Datum: where tilt axis (y) and roll axis (x, forward) cross; mm.
- Tilts ±130° in a robot's fork, 116 wide, and carries the turning tool flange. A 38 mm tool cable passes through.
- Near side: bearing 76 outside, 8 wide, inner face at y = −42, with a 76 × 4 seal outside it; strain wave cup seated at y = −33, pilot 11, six M5 on 19.
- Far side: trunnion, spigot 44, seat at y = 56, four M4 on 54; bevel gears reach in to y = 25.
- Front: nose ring, bore 86, seated at x = 60; M4, eight on 96 and four on 116. It clamps the roll bearing's outer ring, 86 outside, 8 wide, against this part's end at x = 70.
- Pinion shaft along x at y = 41.4: bearing 22 outside at x = −29; eccentric sleeve 24, throw 0.5, x = 24 to 45.
- Fixed tube: 54, x = 30 to 46.
- Inside the front, on the flange: gear, 69.6 over its teeth, x = 47 to 55; retaining ring, 75 outside, x = 68 to 69.5.
- Zeroing gauge, from above: one 4 mm pin enters this part at x = 0, y = −50, the other the fork at y = −64.
- Peak torque: tilt 54 N·m, roll 30.
- Greased gears, IP54; 500 a year.

Every gram here hangs at the end of the arm, and the shape is a knot of crossing bores. Aluminium A356, sand cast and heat-treated, gives both low weight and freedom of form.

The cable comes first. A throat 44 mm wide runs through the middle, and behind it a slot of the same width opens out above and below to the body's full height, so the cable can swing as the wrist tilts. One core forms both. It also rounds the edges that the cable bends over, at the throat's mouth and at the slot's upper and lower ends, to 3 mm, since sharp ones would chafe it. A ramp carries the slot's ends out over the neck, so that the rounding spans the slot's full width. In front, where the throat meets the fixed tube, a 45° countersink takes off the rim.

The bearing and gear seats are bored from three sides: near, far and front. The cheeks are 112 mm apart, which leaves 2 mm to the fork on each side. Between cup seat and throat stand 11 mm of metal for the M5 threads. Behind the bevel gears only 2.7 mm remain, enough for a wall that just keeps grease in.

The sleeve's bore lies 0.5 mm off the pinion's axis, so turning the eccentric sleeve shifts the pinion towards its gear. Two opposed M4 threads hold set screws for that. Six ports, above and below, fill and vent the three grease rooms.

The part in build123d (millimetres):

```python
"""Wrist body."""

import functools
import math
from typing import NamedTuple
from build123d import *

ZERO_GAUGE = 4
DRAFT = 1.5  # degrees on cast walls
STOCK = 2.5  # on cast faces that are machined
PRINT = 30  # how far a core stands out of its casting
LEAD_IN = 0.5  # chamfer on seats and turned edges
CONE = 118  # degrees in a seat that is sunk by a drill
SLIP = 0.04
TIGHT, SNUG = 0.02, 0.01  # interference of a large and of a small bearing ring
COARSE = {3: 0.5, 4: 0.7, 5: 0.8, 6: 1, 8: 1.25, 10: 1.5, 12: 1.75}  # ISO 261 pitches
GREASE_PORT, GREASE_WAY = (8, 1, 12), 5  # thread, pitch and depth for a taper plug or a nipple; the hole behind it
SIDE_Y = 70
WRIST_HALF, WRIST_BARREL, WRIST_FRONT, WRIST_NECK = 56, 94, 60, 112
THROAT = 44
CABLE_EDGE = 3  # radius of the cast edges that the tool cable bends over
J5_BEARING = (60, 76, 8)
J5_BEARING_Y, FLEXSPLINE_Y = -42, -33
CUP = {"od": 60, "width": 6.5, "bolts": 54, "pitch": 43.18, "depth": 21.4, "boss": 27.2, "bore": 11, "boss bolts": 19, "boss height": 3.6, "hub": 18.8, "hub height": 4.6}  # strain wave cup set 17
J5_ZERO = (-50, -64)  # y of the zeroing holes on top of the wrist and of the fork
PINION_BEARING = (10, 22, 6)  # 6900 at the rear of the J6 pinion's shaft, and an HK1212 at its front
TRUNNION_BOLTS = 54
BEVEL_ROOM, BEVEL_FLOOR = 44, 24.7  # its bore centres the trunnion
J6_MODULE = 1
J6_TEETH = (15, 68)
J6_GEAR_X = (47, 55)
ECCENTRIC, TAKE_UP = 0.5, 0.09  # throw of the pinion's sleeve, and how far it is set in to take the play out of the mesh
PINION_Y = J6_MODULE * sum(J6_TEETH) / 2 - TAKE_UP
PINION_REAR, ECCENTRIC_SLEEVE = -29, (24, 24, 45)  # floor of the rear bearing's seat; the sleeve's outside and ends
ADJUSTER = (28.5, 8, 7, 12)  # two set screws turn the sleeve against each other and lock it: x, offset from its axis, their seats, length
J6_BEARING = (70, 86, 8)
J6_BEARING_X = 70
WRIST_TUBE = (54, 30, 95)
WRIST_PORTS = [(51, 0, 53), (0, 36, 45), (0, -35, 45)]  # to fill and vent, below and above: the ring gear, the bevels, the J5 cup
NOSE_BOLTS = 96
NOSE_SQUARE = 95
NOSE_CORNERS = 126
CORNER_BOLTS = 116


def sin(angle):
    return math.sin(math.radians(angle))


def cos(angle):
    return math.cos(math.radians(angle))


def facing(way, x=0.0, y=0.0, z=0.0):
    """The plane through a point that looks along "+X", "-Y" and so on."""
    normal = [float(way[0] + "1") * (way[1] == axis) for axis in "XYZ"]
    return Plane((x, y, z), (0, 1, 0) if way[1] == "X" else (1, 0, 0), normal)


def spots(face, places):
    return [Plane(face.from_local_coords((u, v, 0)), face.x_dir, face.z_dir) for u, v in places]


def circle(face, diameter, count, start=0.0):
    return spots(face, [(diameter / 2 * cos(start + 360 * k / count), diameter / 2 * sin(start + 360 * k / count)) for k in range(count)])


class Holes(NamedTuple):
    """Holes of one size. Each spot is a plane on the mouth that looks out of the metal."""
    name: str
    spots: list
    d: float
    depth: float
    kind: str = "drilled"  # or tapped, reamed, spotfaced
    through: bool = False
    fine: float = 0  # the pitch, where it is not the coarse one
    point: float = 140  # the angle of a blind hole's floor
    sunk: float = 0  # depth of the countersink in a mouth that lies open

    @property
    def pitch(self):
        return self.fine or COARSE[self.d]


class Seat(NamedTuple):
    """A round machined face or bore, sunk by depth from its plane; an island may stay in its middle."""
    name: str
    face: Plane
    d: float
    depth: float
    cored: float = 0  # the opening that is there before
    fit: bool = False
    island: float = 0


class Pad(NamedTuple):
    """A flat that is milled right across, or sunk with the cutter's corners."""
    name: str
    face: Plane
    width: float
    height: float
    corner: float = 0


def tapped(name, places, d, depth, through=False, sunk=0.0):
    return Holes(name, places, d, depth, "tapped", through, sunk=sunk)


def coned_seats(name, places, d, depth):
    """Seats sunk so deep into a face by a drill's point; the places lie level with the rims of their cones."""
    return Holes(name, [place.offset(depth) for place in places], d, depth, point=CONE)


def grease_port(name, places, depth, sunk=0.0):
    """A port into a chamber that lies so deep; a long one is tapped only at its mouth."""
    d, pitch, deep = GREASE_PORT
    if depth < deep + 3 * pitch:
        return [Holes(name, places, d, depth, "tapped", True, pitch, sunk=sunk)]
    return [Holes(f"way of the {name}", places, GREASE_WAY, depth, through=True), Holes(name, places, d, deep, "tapped", False, pitch, sunk=sunk)]


def spun(points):
    """A solid of revolution about z from (radius, height) corners."""
    with BuildPart(mode=Mode.PRIVATE) as part:
        with BuildSketch(Plane.XZ):
            Polygon(*points, align=None)
        revolve(axis=Axis.Z)
    return part.part


def run_out(holes):
    """How much deeper than a blind thread or reamed seat its drill goes."""
    return 2.5 * holes.pitch if holes.kind == "tapped" else 0.55


def pilot_drill(holes):
    return round(holes.d - holes.pitch + 0.01, 1) if holes.kind == "tapped" else holes.d - 0.2 * (holes.kind == "reamed")


def cutter(feature):
    """The metal that a feature takes away."""
    if isinstance(feature, Pad):
        return [prism(oblong(feature.width, feature.height, feature.corner), feature.face, 2 * STOCK)]
    r, depth = feature.d / 2, feature.depth
    if isinstance(feature, Seat):
        lead, inner = LEAD_IN * feature.fit, feature.island / 2
        mouth = [(r, -lead), (r + lead, 0), (r + lead, 2 * STOCK)] if lead else [(r, 2 * STOCK)]
        return [feature.face * spun([(inner, -depth), (r, -depth), *mouth, (inner, 2 * STOCK)])]
    if feature.through or feature.kind == "spotfaced":
        end = [(0, -depth - 0.01 * feature.through), (r, -depth - 0.01 * feature.through)]
    else:
        drill = pilot_drill(feature) / 2
        floor = -depth - run_out(feature) * (drill < r)
        end = [(0, floor - drill / math.tan(math.radians(feature.point / 2))), (drill, floor)] + [(drill, -depth), (r, -depth)] * (drill < r)
    mouth = [(r, -feature.sunk), (r + feature.sunk + 1, 1)] if feature.sunk else [(r, 1)]
    tool = spun([*end, *mouth, (0, 1)])
    return [spot * tool for spot in feature.spots]


def machine(features):
    """Cuts the features into the part that is being built."""
    for kinds in ((Pad, Seat), Holes):
        if tools := [tool for feature in features if isinstance(feature, kinds) for tool in cutter(feature)]:
            add(tools, mode=Mode.SUBTRACT)


def outline(points, radius=0.0):
    """A polygon with rounded corners; radius may be a list, one for each corner."""
    with BuildSketch(mode=Mode.PRIVATE) as sketch:
        area = sum(a[0] * b[1] - a[1] * b[0] for a, b in zip(points, points[1:] + points[:1]))
        Polygon(*(points if area > 0 else points[::-1]), align=None)
        for point, r in zip(points, radius if isinstance(radius, list) else [radius] * len(points)):
            if r:
                fillet(sketch.vertices().sort_by_distance((*point, 0))[0], r)
    return sketch.sketch


def oblong(width, height, radius, u=0.0, v=0.0):
    return outline([(u + i * width / 2, v + j * height / 2) for i, j in ((-1, -1), (1, -1), (1, 1), (-1, 1))], radius)


def prism(sketch, plane, amount, taper=0.0):
    return extrude((plane * sketch).faces()[0], amount, dir=plane.z_dir, taper=taper, mode=Mode.PRIVATE)


def slab(sketch, y0, y1):
    """An (x, z) outline between two values of y."""
    return prism(sketch, Plane.XZ.offset(-max(y0, y1)), abs(y1 - y0))


def rod(face, d, length, end=None):
    """A cylinder, or a cone to the diameter end, that stands on a plane."""
    return face * spun([(0, 0), (d / 2, 0), ((end or d) / 2, length), (0, length)])


def side_face(side, x=0.0, z=0.0, y=SIDE_Y):
    """A plane that looks out of the near (-1) or far (1) side."""
    return facing("+Y" if side > 0 else "-Y", x, side * y, z)


WRIST_NEAR_FACE, WRIST_FAR_FACE = side_face(-1, y=WRIST_HALF), side_face(1, y=WRIST_HALF)
NOSE_SEAT, FLEXSPLINE_SEAT = facing("+X", WRIST_FRONT), facing("-Y", y=FLEXSPLINE_Y)
GEAR_FLOOR, PINION_AXIS = facing("+X", J6_GEAR_X[0] - 1), facing("+X", ECCENTRIC_SLEEVE[1], PINION_Y)
ADJUSTER_SEATS = [facing(way, ADJUSTER[0], PINION_Y + ADJUSTER[1], ECCENTRIC + side * (ADJUSTER[2] + ADJUSTER[3] + 1)) for way, side in (("+Z", 1), ("-Z", -1))]
PORT_SEATS = [[facing("+Z", x, y, z), facing("-Z", x, y, -z)] for x, y, z in WRIST_PORTS]
RING_GEAR_ROOM, CUP_ROOM = 72, 47


def trunnion_screws(face):
    """Four of six places; the pinion shaft passes under the other two."""
    return [spot for k, spot in enumerate(circle(face, TRUNNION_BOLTS, 6)) if k % 3]


WRIST_NEAR = [
    Pad("near cheek", side_face(-1, 6, y=WRIST_HALF), 112, 104),
    Seat("J5 bearing seat", WRIST_NEAR_FACE, J5_BEARING[1] - TIGHT, WRIST_HALF + J5_BEARING_Y, 0, True),
    Seat("inner ring relief", facing("-Y", y=J5_BEARING_Y), J5_BEARING[1] - 6, 1),
    Seat("cup room", facing("-Y", y=J5_BEARING_Y + 1), CUP_ROOM, FLEXSPLINE_Y - J5_BEARING_Y - 4),
    Seat("flexspline pilot", FLEXSPLINE_SEAT.offset(3), CUP_ROOM, 3, island=CUP["bore"] - SLIP),
    Seat("diaphragm relief", FLEXSPLINE_SEAT, CUP_ROOM, 1, island=CUP["boss"]),
    tapped("flexspline screws", circle(FLEXSPLINE_SEAT, CUP["boss bolts"], 6), 5, -FLEXSPLINE_Y - THROAT / 2, True)]
WRIST_FAR = [
    Pad("far cheek", side_face(1, 6, y=WRIST_HALF), 112, 104),
    Seat("bevel room", WRIST_FAR_FACE, BEVEL_ROOM, WRIST_HALF - BEVEL_FLOOR, 0, True),
    tapped("trunnion screws", trunnion_screws(WRIST_FAR_FACE), 4, 10)]
WRIST_END = [
    Seat("spigot end", facing("+X", J6_BEARING_X), WRIST_NECK, 0, THROAT),
    Seat("nose seat", facing("+X", J6_BEARING_X), NOSE_CORNERS + 6, J6_BEARING_X - WRIST_FRONT, island=J6_BEARING[1] - 2 * SLIP),
    Seat("retaining ring room", facing("+X", J6_BEARING_X), 80, 6, THROAT),
    Seat("ring gear room", facing("+X", J6_BEARING_X - 6), RING_GEAR_ROOM, J6_BEARING_X - 6 - GEAR_FLOOR.origin.X, THROAT),
    Seat("tube seat", GEAR_FLOOR, WRIST_TUBE[0], GEAR_FLOOR.origin.X - WRIST_TUBE[1], THROAT, True),
    Holes("throat's front rim", [facing("+X", WRIST_TUBE[1])], THROAT - 1, 4, through=True, sunk=3),  # only its countersink cuts
    Seat("sleeve bore", facing("+X", J6_BEARING_X, PINION_Y, ECCENTRIC), ECCENTRIC_SLEEVE[0], J6_BEARING_X - ECCENTRIC_SLEEVE[1], 0, True),
    Holes("way of the rear bearing", [PINION_AXIS], PINION_BEARING[1] + 0.4, ECCENTRIC_SLEEVE[1], "spotfaced"),
    Seat("rear bearing seat", facing("+X", 0, PINION_Y), PINION_BEARING[1] - SNUG, -PINION_REAR),
    Holes("inner ring relief", [facing("+X", PINION_REAR, PINION_Y)], PINION_BEARING[1] - 5, 1.5, "spotfaced"),
    tapped("nose screws", circle(NOSE_SEAT, NOSE_BOLTS, 8, 22.5) + circle(NOSE_SEAT, CORNER_BOLTS, 4, 45), 4, 10)]
WRIST_JIG = [
    coned_seats("adjuster wells", ADJUSTER_SEATS, 6, 22),
    tapped("adjusters", ADJUSTER_SEATS, 4, ADJUSTER[3] + 2, True),
    coned_seats("grease port mouths", sum(PORT_SEATS, []), GREASE_PORT[0] + 2, 3),
    *[port for seats, (_, _, z), room in zip(PORT_SEATS, WRIST_PORTS, (RING_GEAR_ROOM, BEVEL_ROOM, CUP_ROOM)) for port in grease_port("grease ports", seats, z - room / 2 + 1)],
    Holes("J5 zeroing hole", [facing("+Z", 0, J5_ZERO[0], WRIST_BARREL / 2)], ZERO_GAUGE, 5, "reamed")]


@functools.cache
def wrist_outside():
    side, neck = WRIST_HALF + STOCK, WRIST_NECK / 2
    with BuildPart(mode=Mode.PRIVATE) as wrist:
        add(Plane.XZ * spun([(0, -side), (WRIST_BARREL / 2, -side), (WRIST_BARREL / 2, side), (0, side)]))
        spigot = J6_BEARING[1] / 2 + STOCK
        add(facing("+X") * spun([(0, 4), (45, 4), (neck - 2, 34), (neck - 0.5, WRIST_FRONT + STOCK), (spigot, WRIST_FRONT + STOCK), (spigot, J6_BEARING_X + STOCK), (0, J6_BEARING_X + STOCK)]))
        add(rod(facing("+X", 20, PINION_Y), 2 * (side - PINION_Y) - 1, WRIST_FRONT - 20 + 1))  # swelling round the pinion
        corner = prism(oblong(20, NOSE_SQUARE + 2, 2, WRIST_FRONT - 7), Plane.XY, NOSE_SQUARE / 2, DRAFT) & rod(facing("+X"), NOSE_CORNERS, J6_BEARING_X)
        add([corner, corner.mirror(Plane.XY)])
    return wrist.part


@functools.cache
def wrist_room():
    """The bore, and the slot in which the tool cable swings, with round edges where the cable bends."""
    bore, end = THROAT / 2 - 0.2, J6_BEARING_X + PRINT
    half = [(end, 26), (24, 26), (16, 42), (36, 56), (36, 70), (-72, 70)]  # the slot's upper end runs out over the neck in a ramp
    with BuildPart(mode=Mode.PRIVATE) as room:
        add(slab(outline(half + [(x, -z) for x, z in half[::-1]], [0, 0, CABLE_EDGE, 0, 0, 0, 0, 0, 0, CABLE_EDGE, 0, 0]), -THROAT / 2, THROAT / 2))
        throat = outline([(22, bore), (end + 1, bore), (end + 1, 42), (22, 42)], [CABLE_EDGE, 0, 0, 0])
        revolve(Plane.XZ * throat, axis=Axis.X, mode=Mode.SUBTRACT)  # the metal round the bore, with its rounded mouth
    return room.part


with BuildPart() as wrist:
    add(wrist_outside())
    add(wrist_room(), mode=Mode.SUBTRACT)
    machine(WRIST_NEAR + WRIST_FAR + WRIST_END + WRIST_JIG)

result = wrist.part
```
